This horizontal member runs front to back along the top or bottom edge of a glazed bench cabinet, and holds two 3 mm panes that meet there at a right angle. It sits flush between two 20 mm corner cubes, 312 mm apart face to face; each pushes in a central square leg, 25 mm long and 17.08 mm over its ribs. Measured from the two outer faces, each pane's mid-plane lies 4.5 mm in, inside a soft seal 6 mm wide that needs 10 mm of backing and turns a square corner at each end. Two shelf uprights hang on the inward face from 2.9 mm tapping screws, 125 mm either side of mid-length and 15.5 mm from the outer horizontal face; at worst one pulls down with 172 N and the other hardly at all. Temperatures run from -20 to +70 °C; 12,000 are needed a year.

Two pane channels and a closed tube in one constant section call for an extrusion, and 12,000 a year pays for its die. I use aluminium 6063-T6.

The tube is 20 mm square to match the corner cubes. Walls of 1.5 mm leave a 17 mm bore, which crushes the legs' ribs by 0.08 mm. The worst screw load acts 31 mm from a corner: 172 x 31 x 281 / 312 = 4,800 N·mm, or 7.5 MPa on the tube alone.

Lips 10 mm high and 1.5 mm thick form two 6 mm channels, each flush with an outer face, so the panes' mid-planes fall at 4.5 mm. The tube is cut square to meet the cubes, while the lips are mitred at 45 degrees so the channels meet round the corner.

Two 2.3 mm pilot holes take the tapping screws. They go through the inner wall only, clear of the lips.

The model, in CadQuery:

```python
"""Side member."""

import cadquery as cq

DEPTH = 375
TUBE, LIP, EDGE_R = 20, 10, 0.5
WALL, CHANNEL = 1.5, 6
BORE = TUBE - 2 * WALL
DOOR_GAP = 3
SPAN_Y = DEPTH - DOOR_GAP - 3 * TUBE
PILOT = 2.3
UPRIGHT_PITCH = 250
TAB_SCREW = 4.5
TAB_HOLES = [(u * UPRIGHT_PITCH / 2, TUBE - TAB_SCREW) for u in (-1, 1)]


def profile_bar(length):
    """The outer edge is the origin; the first channel opens along u, the second along v."""
    tip = TUBE + LIP
    near, far = WALL + CHANNEL, 2 * WALL + CHANNEL
    outline = [
        (0, 0),
        (tip, 0),
        (tip, WALL),
        (TUBE, WALL),
        (TUBE, near),
        (tip, near),
        (tip, far),
        (TUBE, far),
        (TUBE, TUBE),
        (far, TUBE),
        (far, tip),
        (near, tip),
        (near, TUBE),
        (WALL, TUBE),
        (WALL, tip),
        (0, tip),
    ]
    section = cq.Workplane("YZ", origin=(-length / 2, 0, 0))
    bar = section.polyline(outline).close().extrude(length).edges("|X").fillet(EDGE_R)
    bore = (
        section.center(TUBE / 2, TUBE / 2)
        .rect(BORE, BORE)
        .extrude(length)
        .edges("|X")
        .fillet(EDGE_R)
    )
    return bar.cut(bore)


length = SPAN_Y

member = profile_bar(length)

for plane in ("XY", "XZ"):
    corner = (
        cq.Workplane(plane)
        .polyline([(length / 2, TUBE), (length / 2, TUBE + LIP), (length / 2 - LIP, TUBE + LIP)])
        .close()
        .extrude(TUBE, both=True)
    )
    member = member.cut(corner).cut(corner.mirror("YZ"))

holes = (
    cq.Workplane("XZ", origin=(0, TUBE, 0))
    .pushPoints(TAB_HOLES)
    .circle(PILOT / 2)
    .extrude(WALL)
)

result = member.cut(holes)
```
